This is the pressure housing of a foot valve that hangs on a half-inch suction pipe; 200,000 are needed a year. Measured from its outlet face, it takes a taped male G1/2 end at 0 mm, sometimes long enough to bottom. It guides a stem pin of up to 4 mm, seats a spring of 8 mm outside diameter at 13.8 mm, and at the same depth stops a boss 6.8 mm across. A 19.5 mm disc moves between 16.7 and 25.2 mm. At 33 mm a 29 mm flange bears on the end face; below it come a 24 x 1.5 O-ring on a 24 mm land and a male M24 x 1.5 spigot reaching back to 25.8 mm. The body holds 16 bar, which pulls on the M24 thread with 869 N, passes water through at least 113 mm², fits a 32 mm hole and is tightened with an ordinary spanner.

Brass CW617N, hot forged and then turned from both ends, gives a tight pressure wall and clean threads. The neck's eight flats stay as forged, 24.3 to 24.7 mm across with 1.5 degrees of draft, for a 25 spanner.

A bridge at 12 mm carries the 4.2 mm guide hole. Its two arms are 2.5 mm wide, and the milled windows beside them pass 128 mm², or about 127 behind a 15 mm bore pipe fully home. The shoulder round the windows takes a bottoming pipe's thrust into a closed ring. It stands at 11 mm, because level with the bridge it would leave only 88 mm² behind that pipe, 25 short of the 113 mm²; the 1 mm gap under the pipe's end adds about 39. The shoulder's 17.2 mm bore runs on to the bridge and clears the cutter of the windows, which measure 17 mm across. The thread ends at 9 mm, which keeps its 2 mm relief. An 8.4 mm pocket centres the spring, and its floor is the lift stop.

The chamber is 25 mm, which leaves 192 mm² round the disc. At the inlet a 26.3 mm gland squeezes the O-ring 23%; its mouth opens to 27.2 mm, wider than the 27 mm ring, so the ring isn't cut. The gland's wall is 1.35 mm: 1.6 × 26.3 / 2.7 = 16 MPa.

The part in FreeCAD (millimetres):

```python
"""Body."""

from math import asin, ceil, cos, degrees, pi, radians, sin, tan
import FreeCAD as App
import Part
from FreeCAD import Vector

PIPE_D, PIPE_MINOR, PIPE_PITCH, PIPE_ANGLE = 20.955, 18.631, 1.814, 55  # ISO 228 G1/2, female
PIPE_L, PIPE_START, PIPE_ROOT = 9, -1, 0.3  # the groove's last turn ends in the relief, clear of the stop
MOUTH_D, MOUTH_CHAMFER, SINK_ANGLE = 22, 0.3, 30
COLLAR_D, COLLAR_L, FADE_ANGLE, FADE_FILLET = 24, 2.6, 28, 2  # the corners of the flats fade into a round collar
FLATS, NECK_AF, NECK_CORNER, NECK_FILLET = 8, 24.2, 4, 0.8  # for a 25 spanner
FORGE_DRAFT = 1.5
SHOULDER_Z, SHOULDER_ANGLE = 11, 20
BARREL_D, BODY_L, BARREL_CHAMFER = 29, 33, 0.2
RELIEF_D = 21.2  # lets the thread run out
BRIDGE_Z, HUB_D, ARM_W = 12, 9.6, 2.5
STOP_Z, STOP_D = 11, 17.2  # shoulder that stops a long pipe end short of the bridge, so water reaches the whole windows
WINDOW_D = 17  # across the windows, whose cutter clears the shoulder's bore
ARMS = 2  # of the bridge
FLOOR_Z, CHAMBER_D = 14.5, 25
POCKET_D, POCKET_Z, POCKET_LEAD = 8.4, 13.8, 0.3  # seats the spring and ends the lift
GUIDE_D = 4.2  # loose on the stem, which swells in water
JOINT_D, JOINT_MINOR, JOINT_PITCH, JOINT_ANGLE, JOINT_ROOT = 24, 22.4, 1.5, 60, 0.2  # M24 x 1.5 for the adapter
JOINT_SINK_D = 24.4
GLAND_D, GLAND_L, GLAND_LEAD, GLAND_ANGLE = 26.3, 2, 1, 25  # its mouth is wider than the O-ring, which it squeezes 23%
WINDOW_R, WINDOW_W = (WINDOW_D + HUB_D) / 4, (WINDOW_D - HUB_D) / 2
WINDOW_START = degrees(asin((ARM_W + WINDOW_W) / 2 / WINDOW_R))
WINDOW_SWEEP = 360 / ARMS - 2 * WINDOW_START
SPIGOT_L = 7.2
JOINT_START = -SPIGOT_L - JOINT_PITCH / 2  # where the groove of the body's thread passes +X


def slope(angle):
    return tan(radians(angle))


def polar(radius, angle, z=0):
    return Vector(radius * cos(radians(angle)), radius * sin(radians(angle)), z)


def revolved(points):
    """A solid of revolution about Z from (radius, z) points."""
    outline = Part.makePolygon([Vector(r, 0, z) for r, z in [*points, points[0]]])
    return Part.Face(outline).revolve(Vector(0, 0, 0), Vector(0, 0, 1), 360)


def flats_outline(z):
    """The spanner flats with their rounded corners, at height z of the draft."""
    corner_r = NECK_CORNER + z * slope(FORGE_DRAFT)
    centre_r = (NECK_AF / 2 - NECK_CORNER) / cos(pi / FLATS)
    half = 180 / FLATS
    corners = []
    for i in range(FLATS):
        angle = (2 * i + 1) * half
        centre = polar(centre_r, angle, z)
        corners.append([centre + polar(corner_r, angle + turn) for turn in (-half, 0, half)])
    edges = []
    for i, corner in enumerate(corners):
        edges.append(Part.Arc(*corner).toShape())
        edges.append(Part.LineSegment(corner[2], corners[(i + 1) % FLATS][0]).toShape())
    return Part.Wire(edges)


def forged_neck():
    """The faces of the body that stay as forged: collar, spanner flats and shoulder."""
    collar_r, rim_r, rim_z = COLLAR_D / 2, BARREL_D / 2, SHOULDER_Z
    flats = Part.makeLoft([flats_outline(0), flats_outline(rim_z)], True, True)
    fade_r = collar_r + COLLAR_L * slope(FORGE_DRAFT)
    envelope = revolved([
        (0, 0), (collar_r, 0), (fade_r, COLLAR_L),
        (fade_r + (rim_z - COLLAR_L) * slope(FADE_ANGLE), rim_z), (0, rim_z),
    ])
    fade_edges = [e for e in envelope.Edges if abs(e.CenterOfMass.z - COLLAR_L) < 1e-4]
    envelope = envelope.makeFillet(FADE_FILLET, fade_edges)
    shoulder = revolved([(0, rim_z - rim_r * slope(SHOULDER_ANGLE)), (rim_r, rim_z), (0, rim_z)])
    neck = flats.common(envelope).fuse(shoulder).removeSplitter()
    # the edges where the flats and their corners meet the shoulder
    edges = [e for e in neck.Edges if e.BoundBox.ZMin > rim_z - 1.2 and e.BoundBox.ZMax < rim_z - 0.1]
    return neck.makeFillet(NECK_FILLET, edges)


def thread_groove(root_d, crest_d, pitch, angle, root_w, start, length):
    """The turns of a thread's groove, female or male, from z = start over the length."""
    depth = abs(root_d - crest_d) / 2 + 0.1
    open_r, open_w = root_d / 2 + (depth if crest_d > root_d else -depth), root_w + 2 * depth * slope(angle / 2)
    profile = Part.makePolygon([
        Vector(root_d / 2, 0, -root_w / 2), Vector(root_d / 2, 0, root_w / 2),
        Vector(open_r, 0, open_w / 2), Vector(open_r, 0, -open_w / 2), Vector(root_d / 2, 0, -root_w / 2),
    ])
    helix = Part.Wire(Part.makeHelix(pitch, pitch, root_d / 2).Edges)
    groove = helix.makePipeShell([profile], True, True)
    return [groove.translated(Vector(0, 0, start + turn * pitch)) for turn in range(ceil(length / pitch))]


joint_z, gland_z = BODY_L - SPIGOT_L, BODY_L - GLAND_L
grooves = [*thread_groove(PIPE_D, PIPE_MINOR, PIPE_PITCH, PIPE_ANGLE, PIPE_ROOT, PIPE_START, PIPE_L - PIPE_START),
           *thread_groove(JOINT_D, JOINT_MINOR, JOINT_PITCH, JOINT_ANGLE, JOINT_ROOT, BODY_L + JOINT_START, SPIGOT_L)]

barrel = Part.makeCylinder(BARREL_D / 2, BODY_L - SHOULDER_Z, Vector(0, 0, SHOULDER_Z))
body = forged_neck().fuse(barrel)
top = max(body.Faces, key=lambda f: f.CenterOfMass.z)
body = body.makeChamfer(BARREL_CHAMFER, top.Edges)
bottom = min(body.Faces, key=lambda f: f.CenterOfMass.z)
body = body.makeChamfer(MOUTH_CHAMFER, bottom.Edges)

# outlet: countersink, core of the thread, relief, bore of the stop
outlet = revolved([
    (0, 0), (MOUTH_D / 2, 0), (PIPE_MINOR / 2, (MOUTH_D - PIPE_MINOR) / 2 * slope(SINK_ANGLE)), (PIPE_MINOR / 2, PIPE_L),
    (RELIEF_D / 2, PIPE_L), (RELIEF_D / 2, STOP_Z), (STOP_D / 2, STOP_Z), (STOP_D / 2, BRIDGE_Z), (0, BRIDGE_Z),
])
# inlet: spring pocket, chamber, core and countersink of the adapter's thread, gland
inlet = revolved([
    (0, POCKET_Z), (POCKET_D / 2, POCKET_Z), (POCKET_D / 2, FLOOR_Z - POCKET_LEAD), (POCKET_D / 2 + POCKET_LEAD, FLOOR_Z),
    (CHAMBER_D / 2, FLOOR_Z), (CHAMBER_D / 2, joint_z), (JOINT_MINOR / 2, joint_z),
    (JOINT_MINOR / 2, gland_z - (JOINT_SINK_D - JOINT_MINOR) / 2 * slope(SINK_ANGLE)),
    (JOINT_SINK_D / 2, gland_z), (GLAND_D / 2, gland_z), (GLAND_D / 2, BODY_L - GLAND_LEAD),
    (GLAND_D / 2 + GLAND_LEAD * slope(GLAND_ANGLE), BODY_L), (0, BODY_L),
])
body = body.cut(outlet).cut(inlet)
for groove in grooves:
    body = body.cut(groove)

# guide hole, and the windows between the arms of the bridge
body = body.cut(Part.makeCylinder(GUIDE_D / 2, FLOOR_Z - BRIDGE_Z, Vector(0, 0, BRIDGE_Z)))
inner_r, outer_r = WINDOW_R - WINDOW_W / 2, WINDOW_R + WINDOW_W / 2
window_mid, window_end = WINDOW_START + WINDOW_SWEEP / 2, WINDOW_START + WINDOW_SWEEP
outer_start, outer_end = polar(outer_r, WINDOW_START, BRIDGE_Z), polar(outer_r, window_end, BRIDGE_Z)
inner_start, inner_end = polar(inner_r, WINDOW_START, BRIDGE_Z), polar(inner_r, window_end, BRIDGE_Z)
start_tip = polar(WINDOW_R, WINDOW_START, BRIDGE_Z) + polar(WINDOW_W / 2, WINDOW_START - 90)
end_tip = polar(WINDOW_R, window_end, BRIDGE_Z) + polar(WINDOW_W / 2, window_end + 90)
window_outline = Part.Wire([
    Part.Arc(outer_start, polar(outer_r, window_mid, BRIDGE_Z), outer_end).toShape(),
    Part.Arc(outer_end, end_tip, inner_end).toShape(),
    Part.Arc(inner_end, polar(inner_r, window_mid, BRIDGE_Z), inner_start).toShape(),
    Part.Arc(inner_start, start_tip, outer_start).toShape(),
])
window = Part.Face(window_outline).extrude(Vector(0, 0, FLOOR_Z - BRIDGE_Z))
for arm in range(ARMS):
    body = body.cut(window.rotated(Vector(0, 0, 0), Vector(0, 0, 1), arm * 360 / ARMS))

result = body
Part.show(result)
```
